Propellers with hubs 3 to 5 mm thick are clamped on a motor by two M3 × 12 socket screws, 12 mm apart, with heads of 5.5 mm. The piece wanted lies between heads and hub and spreads their force, against 1.68 N m of torque. Measured from the propeller's seat, a 6 mm stub stands 4.9 mm high at the centre, and a bearing lies 10.7 mm below. The screws need at least 4.5 mm of thread under the seat with the thickest hub. With no propeller fitted they must still miss the bearing. It is used outdoors, 3,000 a year.

Screw length decides this piece. A plain 3 mm disc would leave 12 − 3 − 5 = 4 mm of thread under the thickest hub, too little. I sink the heads by 1.2 mm, so the screws reach 10.2 mm below the disc. That gives 5.2 mm of thread with a 5 mm hub, and 0.5 mm of air over the bearing with no hub at all.

The disc is 20 mm across. Two screws at 1.5 kN each, on a mean radius of 7 mm with friction of 0.15, hold 3.15 N m. The centre has a 6.1 mm bore, because the stub stands above a thin hub. The two head recesses run into one slot, 5.8 mm wide, which one milling pass cuts. The disc is turned from 6061-T6 bar, drilled 3.2 mm for the screws, and anodised for outdoor use.

CAD program (CadQuery, mm):

```python
"""Propeller cover."""

import cadquery as cq

LEAD_IN = 0.3  # chamfer where pieces go together
EDGE = 0.2  # broken edge
PROP_HOLES = [(12, 0), (18, 45)]  # 4 x M3 on 12 and 4 x M3 on 18, the usual propeller patterns
COVER_D, COVER_T, COVER_BORE, COVER_HOLE, COVER_RECESS_W, COVER_RECESS = 20, 3, 6.1, 3.2, 5.8, 1.2
COVER_SPAN = PROP_HOLES[0][0]

cover = (
    cq.Workplane("XY")
    .circle(COVER_D / 2)
    .extrude(COVER_T)
    .edges("%CIRCLE")
    .chamfer(EDGE)
    .faces(">Z")
    .workplane()
    .hole(COVER_BORE)
    .pushPoints([(-COVER_SPAN / 2, 0), (COVER_SPAN / 2, 0)])
    .hole(COVER_HOLE)
)
cover = cover.faces("<Z").edges(cq.selectors.RadiusNthSelector(1)).chamfer(LEAD_IN)
cover = (
    cover.faces(">Z")
    .workplane(origin=(0, 0, COVER_T))
    .slot2D(COVER_SPAN + COVER_RECESS_W, COVER_RECESS_W)
    .cutBlind(-COVER_RECESS)
)

result = cover
```
